Please design the piece that ties a tailstock beam's two side straps to the deck of a tilting welding head. Datum: the deck's underside and the spindle axis; distances run forward from the axis.

The deck's nose is 12.7 mm thick, 90 wide, and ends at 136. It has 9 mm holes 22 mm either side of centre, at 103 and at 125. At 114, 32 mm either side, are a 6 mm dowel hole and a dowel slot. The straps' inner faces are 80.9 mm apart, and their top edges lie 1 mm below the deck. A round gear case fills everything within 91 mm of the axis.

The tailstock pushes the beam upward with 630 N, acting on the spindle axis. With the head on its side, about 9 kg also hangs 400 mm beyond the deck. The beam must come back square after removal. 300 a year.

I set this plate under the deck, between the straps. The tailstock's push then presses it up against the deck, and the screws only stop it from tipping.

It tips about its inner edge, 93 mm from the spindle: 630 N × 93 mm = 59 N m, plus 35 N m from the hanging weight. The four M8 screws answer mostly at the outer pair, with about 2.7 kN between them. That is little for M8.

The plate is laser-cut from 16 mm S235, which leaves 2 mm for facing. At its finished 14 mm it gives the M8 × 25 screws 12 mm of thread. It measures 80.9 × 43 mm: it fills the gap between the straps for welding, ends flush with the deck's nose, and clears the gear case by 2 mm.

Welding will pull it, so the top is faced, tapped and reamed afterwards. That face stands 1 mm above the straps, so the cutter runs free. Two 5.98 mm reamed holes grip the dowels that bring the beam back to its place.

The model, in FreeCAD:

```python
"""Strap bridge. Its underside lies on z = 0 and its top, z = 14, against the deck's underside; the spindle axis is at x = y = 0, and forward is -y."""

import FreeCAD as App
import Part
from FreeCAD import Vector

SIDES = (-1, 1)  # left, right
SHIM = 0.46
DOWEL_TIGHT = 5.98
NOSE_Y = -136
BEAM_W = 80
FORK_HALF = BEAM_W / 2 + SHIM
BRIDGE_FROM, BRIDGE_T = -93, 14
BRIDGE_BOLTS = [(s * 22, y) for s in SIDES for y in (-103, -125)]
BRIDGE_DOWELS = [(s * 32, -114) for s in SIDES]


def drill(piece, holes):
    """Cuts reamed and tapped through holes; threads lie at their major diameter."""
    tools = [Part.makeCylinder(d / 2, BRIDGE_T + 2, Vector(x, y, -1)) for x, y, d in holes]
    return piece.cut(tools)


BRIDGE_HOLES = [(*p, 8) for p in BRIDGE_BOLTS]
BRIDGE_DOWEL_HOLES = [(*p, DOWEL_TIGHT) for p in BRIDGE_DOWELS]

piece = Part.makeBox(2 * FORK_HALF, BRIDGE_FROM - NOSE_Y, BRIDGE_T, Vector(-FORK_HALF, NOSE_Y, 0))
upright = [e for e in piece.Edges if e.BoundBox.ZLength > BRIDGE_T / 2]
piece = piece.makeFillet(1, upright)

result = drill(piece, BRIDGE_HOLES + BRIDGE_DOWEL_HOLES)
Part.show(result)
```
